This panel closes the upper end of a pool robot's flooded hull, below a hinged lid. With z up from the pool floor, and x and y from the robot's middle, its outside must run from y = 170 at z = 86 to y = 149 at z = 160, where the lid shuts on it; at the ends, x = ±179.5, those are 167 and 144. The chassis shelf (top at z = 88.5) ends in an upright edge, 2.8 mm inside that surface at z = 86, and offers upward-facing seats with 3.8 mm holes at x = ±120, y = 149, z = 132. Ledges on the side frames, from x = 177 to 180, lie 3.1 mm inside the surface. A lid catch behind it reaches out to y = 161 at z = 100, within 40 mm of the middle. The pump holds 1.5 kPa of suction in the hull. Sun and chlorinated water; 20,000 a year.

The suction pulls on the panel with about 0.0015 × 359 × 74 = 40 N, so it needs support at its edges more than strength. I mould it in ASA, which stands the sun, with a 2.5 mm skin. The surface leans in towards the top, so the mould opens straight up and down and needs no slides.

The seats face upward, so the screws come from below and none shows. Two bosses start at z = 132 and run up into the leaning skin, which ties them in without ribs. Their pilot holes are 2.8 mm wide and 12 mm deep, for 3.5 mm thread-forming screws. Above them a slightly narrower, tapered core runs on to 2.3 mm from the outside, about 20 mm deep in all, to keep sink marks off the face.

At each end a 3 mm strip is thickened inward until it meets the side frame's ledge. The suction then draws the seam shut. The lower edge hangs in front of the shelf with a gap of about 0.3 mm at z = 86. The skin leans in and the shelf's edge does not, so only about 0.05 mm is left at the shelf's top; the two may touch there, and the thin skin then gives way. There is no gasket, so a little unfiltered water passes.

The part in build123d (millimetres):

```python
"""End panel."""

import functools
import math
from build123d import *

WALL = 2.5
DRAFT = 1
FINE = 0.7  # draft on ribs, in bores and on faces that fit
BOSS = 7.5  # boss for a 3.5 thread-forming screw
PILOT = 2.8
PILOT_DEPTH = 12
SKIRT_Z = 86
HOOD_X = 179.5
HOOD_SIDE = (167, 201)  # half length along y, and top, at x = ±182, just beyond the panel's ends
HOOD_MIDDLE = (170, 207)
HOOD_LEAN = 12
HOOD_FULLNESS = 3
LID_EDGE_Z = 160
LEDGE = (3, 2.2)  # under the ends of lids and panels: reach and thickness
LEDGE_INSET, LEDGE_Z = WALL + 0.6, SKIRT_Z + WALL + 0.2
PANEL_SCREW, TOWER_Z = (120, 149), 132
FRAME_X = 180
UP = (Align.CENTER, Align.CENTER, Align.MIN)
CUT = Mode.SUBTRACT


def both(x, y):
    """A place and its mirror image in x."""
    return [(-x, y), (x, y)]


def peg(d, z0, z1, at=((0, 0),), mode=Mode.ADD, draft=DRAFT, on=Plane.XY):
    """Rounds of diameter d at z0 that run to z1 and narrow by their draft."""
    high = abs(z1 - z0)
    with Locations(*[on.location * Location((x, y, z0), (0 if z1 > z0 else 180, 0, 0)) for x, y in at]):
        if draft:
            Cone(d / 2, d / 2 - high * math.tan(math.radians(draft)), high, align=UP, mode=mode)
        else:
            Cylinder(d / 2, high, align=UP, mode=mode)


def bore(d, z0, z1, at=((0, 0),), on=Plane.XY):
    """Parallel holes from z0 to z1."""
    peg(d, z0, z1, at, CUT, 0, on)


def pad(size, z0, z1, at=((0, 0),), r=0, mode=Mode.ADD, draft=DRAFT, turn=0, on=Plane.XY):
    """Blocks of that size at z0 that run to z1 and narrow by their draft; r rounds the upright corners."""
    with BuildSketch(on.offset(z0)) as outline:
        with Locations(*at):
            RectangleRounded(*size, r, rotation=turn) if r else Rectangle(*size, rotation=turn)
    extrude(outline.sketch, amount=abs(z1 - z0), dir=on.z_dir * (1 if z1 > z0 else -1), taper=draft, mode=mode)


def arch(plane, middle, half, foot, top, lean=HOOD_LEAN, fullness=HOOD_FULLNESS, below=0):
    """A full arch that stands on foot and leans in from there; below carries it on under the foot."""
    points = []
    for k in range(13):
        way = math.pi * k / 12
        reach = (abs(math.cos(way)) ** fullness + abs(math.sin(way)) ** fullness) ** (-1 / fullness)
        rise = reach * math.sin(way)
        points.append((middle + (half - lean * rise) * reach * math.cos(way), foot + (top - foot) * rise))
    with BuildSketch(plane) as section:
        with BuildLine():
            Spline(*points, tangents=[Vector(-lean, way * (top - foot)).normalized() for way in (1, -1)], tangent_scalars=(1, 1))
            skirt = [(middle - half, foot - below), (middle + half, foot - below)] if below else []
            Polyline(points[-1], *skirt, points[0])
        make_face()
    return section.sketch.face()


@functools.cache
def hood(inset=0):
    """The body under lids and end panels, inset from their outside."""
    rows = ((-FRAME_X - 2, HOOD_SIDE), (0, HOOD_MIDDLE), (FRAME_X + 2, HOOD_SIDE))
    with BuildPart() as body:
        loft([arch(Plane.YZ.offset(x), 0, half - inset, SKIRT_Z, top - inset, below=10) for x, (half, top) in rows])
    return body.part


def ledge_arch(plane, inset=0):
    """The curve on which lids and end panels close at each side."""
    return arch(plane, 0, HOOD_SIDE[0] - LEDGE_INSET - inset, SKIRT_Z, HOOD_SIDE[1] - LEDGE_INSET - inset)


@functools.cache
def hood_room():
    """The room under lids and end panels; it leaves them a land at each side, which lies on the side frame's ledge."""
    with BuildPart() as room:
        add(hood(WALL))
        with BuildPart(mode=CUT):
            pad((20, 400), LEDGE_Z, 220, both(FRAME_X - LEDGE[0] + 9.5, 0), draft=-FINE)
            extrude(ledge_arch(Plane.YZ, -0.05), amount=2 * FRAME_X, both=True, mode=CUT)
    return room.part


with BuildPart() as panel:
    add(hood())
    with BuildPart(mode=CUT):
        add(hood_room())
        peg(BOSS - 0.7, TOWER_Z, LID_EDGE_Z, both(*PANEL_SCREW), CUT, -FINE)
    pad((2 * HOOD_X, 100), SKIRT_Z, LID_EDGE_Z, [(0, 150)], mode=Mode.INTERSECT, draft=FINE)
    bore(PILOT, TOWER_Z, TOWER_Z + PILOT_DEPTH, both(*PANEL_SCREW))
    with BuildPart(mode=CUT):
        peg(PILOT - 0.1, TOWER_Z + PILOT_DEPTH - 1, LID_EDGE_Z, both(*PANEL_SCREW), draft=FINE)
        add(hood(WALL - 0.2), mode=Mode.INTERSECT)

result = panel.part
```
